Design the gun of a wooden toy tank. It doesn't fire or move; a child pushes it in from the front as one of the last steps.

- The turret's front plate, 2.5 mm thick, has a 5.4 mm hole square to the gun, with three nibs that reach in to 4.92 mm and can be crushed.
- The turret's rear plate has a 2.8 mm hole. Along the gun's axis its face lies 50.4 mm behind the middle of the front plate, and it stands 6 degrees out of square to the gun.
- The gun should show 90 to 105 mm in front of the turret.
- A sideways knock of 5 N at the tip must not snap it.
- The child should feel when it is fully home.
- No sharp edges or splinters.
- 20,000 a year, to match a wooden body.

A 5 mm beech dowel, sawn to 150 mm, fits the front hole: it clears the 5.4 mm bore and crushes the nibs by 0.04 mm each, which grips it without glue.

To give a clear stop, the last 2 mm of the butt is turned down to a 2.5 mm spigot. The spigot enters the rear plate's 2.8 mm hole, and the shoulder's upper edge lands on the tilted plate, 0.2 mm before its middle would. With the stop there, 96.5 mm shows in front. The spigot's end is pointed by 0.6 mm to find its hole, and the shoulder's edge has a 0.4 mm chamfer that leads it through the nibs.

A knock of 5 N gives 5 x 96.5 = 483 N mm at the front plate. On a section of 12.3 mm³ that is 39 MPa, well under the 100 MPa or so of beech. Tumbling takes off the splinters.

CAD program (CadQuery, mm):

```python
"""Barrel. The muzzle lies on z = 0."""

import cadquery as cq

BARREL_D = 5
BARREL_L, BARREL_LEAD_IN = 150, 0.4
SPIGOT_D = 2.5
SPIGOT_L = 2
SPIGOT_POINT = 0.6

barrel = (
    cq.Workplane("XY")
    .circle(BARREL_D / 2)
    .extrude(BARREL_L - SPIGOT_L)
    .faces(">Z")
    .edges()
    .chamfer(BARREL_LEAD_IN)
    .faces(">Z")
    .workplane()
    .circle(SPIGOT_D / 2)
    .extrude(SPIGOT_L)
    .faces(">Z")
    .edges()
    .chamfer(SPIGOT_POINT)
)

result = barrel
```
